Inductive sensors tell a machine's three slides where home is and where travel ends. Each slide carries one target that passes them.

Datum: midway between two M3 threads, 10 mm apart along the travel, on the slide's side face.
- The sensors' sensing faces lie 22 mm from the screw line and look towards it. Range is 2.5 mm.
- Each eye is 5 mm across, and its centre stands 2 to 5 mm out from the slide's face, depending on the axis.
- With the slide at either end of its stroke, the centre of that end's limit eye is 12 mm further along the travel than the datum, or 11 mm on the vertical axis.
- Nothing may stand more than 9 mm out from that face.
- A limit sensor must switch within 2 mm past the stroke and stay on until the slide hits its buffer, up to 13 mm later.
- Speed up to 800 mm/s; workshop air, fingers nearby during set-up.
- One shape for all three axes, 300 a year.

An inductive sensor sees steel best, so the target is 1.5 mm DC01 sheet rather than aluminium.

It is an L. The foot lies on the slide under two screws and reaches 21 mm towards the sensors. There it turns outward into an 8 mm high tab, which passes the eyes at 1 mm. That is well inside the 2.5 mm range, yet leaves room for the slide's tolerances. The tab spans the eye's centre on every axis and stays within the 9 mm limit.

Width along the travel is 20 mm. Each edge is 10 mm from the datum, so it reaches the centre of a limit sensor's eye 2 mm past the stroke, or 1 mm on the vertical axis. When the leading edge has switched a limit sensor, 13 mm more travel still leaves steel in front of the eye, so the signal holds right up to the buffer.

One laser cut and one fold make it, with no tool cost at 300 a year. The 3.4 mm holes give the M3 screws a little play for setting. Tumbling takes off the sharp edges and zinc keeps off rust.

The part in build123d (millimetres):

```python
"""Sensor flag. Its tab passes 1 mm from the sensors' eyes."""

from build123d import *

SKIN = 3
SENSOR = (24, 8, 8)
FLAG_W = 20
FLAG_T = 1.5
FLAG_REACH = 21
FLAG_HOLES = [(-5, 0), (5, 0)]
CLEAR = {3: 3.4, 4: 4.5, 5: 5.5, 6: 6.6, 8: 9, 10: 11}
WAYS = {"+X": (1, 0, 0), "-X": (-1, 0, 0), "+Y": (0, 1, 0), "-Y": (0, -1, 0), "+Z": (0, 0, 1), "-Z": (0, 0, -1)}
BELOW = (Align.CENTER, Align.CENTER, Align.MAX)
CUT = Mode.SUBTRACT


def frame(origin, x="+X", z="+Z"):
    """A place whose own x and z point the ways named."""
    return Location(Plane(origin, WAYS[x], WAYS[z]))


def on(way, level, points=((0, 0),)):
    """Places on the face that looks along way; the points give the other two coordinates."""
    k = "XYZ".index(way[1])
    return [frame((*p[:k], level, *p[k:]), "+Y" if k == 0 else "+X", way) for p in points]


def drill(places, diameter, depth):
    with Locations(places):
        Cylinder(diameter / 2, depth, align=BELOW, mode=CUT)


def outline(points):
    """A closed outline through (u, v) points; a third number rounds that corner."""
    with BuildSketch(mode=Mode.PRIVATE) as sketch:
        Polygon(*[p[:2] for p in points], align=None)
        for u, v, radius in (p for p in points if len(p) == 3):
            fillet(sketch.vertices().sort_by_distance((u, v, 0))[0], radius)
    return sketch.sketch


def folded(points, thickness=SKIN):
    """The section of a bent sheet: the points follow one skin, and the metal lies to their left."""
    runs = [(Vector(b[:2]) - Vector(a[:2])).normalized() for a, b in zip(points, points[1:])]
    other = []
    for point, before, after in zip(points, runs[:1] + runs, runs + runs[-1:]):
        spot = Vector(point[:2]) + Vector(0, 0, 1).cross(before + after) * (thickness / (1 + before.dot(after)))
        turn = 1 if before.cross(after).Z > 0 else -1
        other.append((spot.X, spot.Y, *(radius - turn * thickness for radius in point[2:])))
    return outline([*points, *other[::-1]])


section = folded([(-FLAG_REACH, SENSOR[2]), (-FLAG_REACH, 0, 2 * FLAG_T), (5, 0)], FLAG_T)
with BuildPart() as part:
    extrude(Plane.YZ * section, amount=FLAG_W / 2, both=True)
    drill(on("+Z", FLAG_T, FLAG_HOLES), CLEAR[3], FLAG_T)

result = part.part
```
